- Stops a strapped-on battery sliding on a quadcopter's upper deck, and keeps it off the screw heads.
- One pad lies on each side of the middle line. Datum: rotor-square centre, x aft, y sideways, mm.
- Deck edge: y 17.4 from x 44 to 74, then out to 21.4 behind x 81.
- Button screw heads stand 1.65 proud; one, 5.7 across, is at (34, 20).
- Keep clear: openings inside y 6.4, a front pad that ends at x 28, and a plug flange that starts at x 87.
- Load: up to 36 N of battery and payload, possibly all on the two rear pads.
- Outdoors, dry, up to 40 °C. 6,000 a year.

Grip and weather resistance suggest EPDM. A flat pad can be die cut from sheet with an adhesive back, and the same blank turned over before the adhesive goes on serves the other side.

The sheet is 2 mm thick, so the battery clears the screw heads by 0.35 mm before the rubber gives. Pressure is low: 18 N on about 445 mm² is 0.04 MPa, so it gives very little.

The pad runs from x 32 to 85, which leaves 4 mm to the front pad and 2 mm to the plug flange. Its front corner is cut at a slant, 2 mm clear of the screw head. The outer edge follows the deck, widening to y 20 at the rear. The inner edge stays at y 7 or more, with a shallow recess in the middle. Corners are rounded at 1 mm for the die.

CAD program (CadQuery, mm):

```python
"""Rear battery pad."""

import cadquery as cq

PAD_T = 2
REAR_PAD = [(32, 12), (38, 17), (76, 17), (80, 20), (85, 20), (85, 7), (73, 7), (68, 10.5), (52, 10.5), (47, 7.5), (36, 7.5)]
PAD_CORNER = 1

result = (
    cq.Workplane("XY")
    .polyline(REAR_PAD)
    .close()
    .extrude(PAD_T)
    .edges("|Z")
    .fillet(PAD_CORNER)
)
```
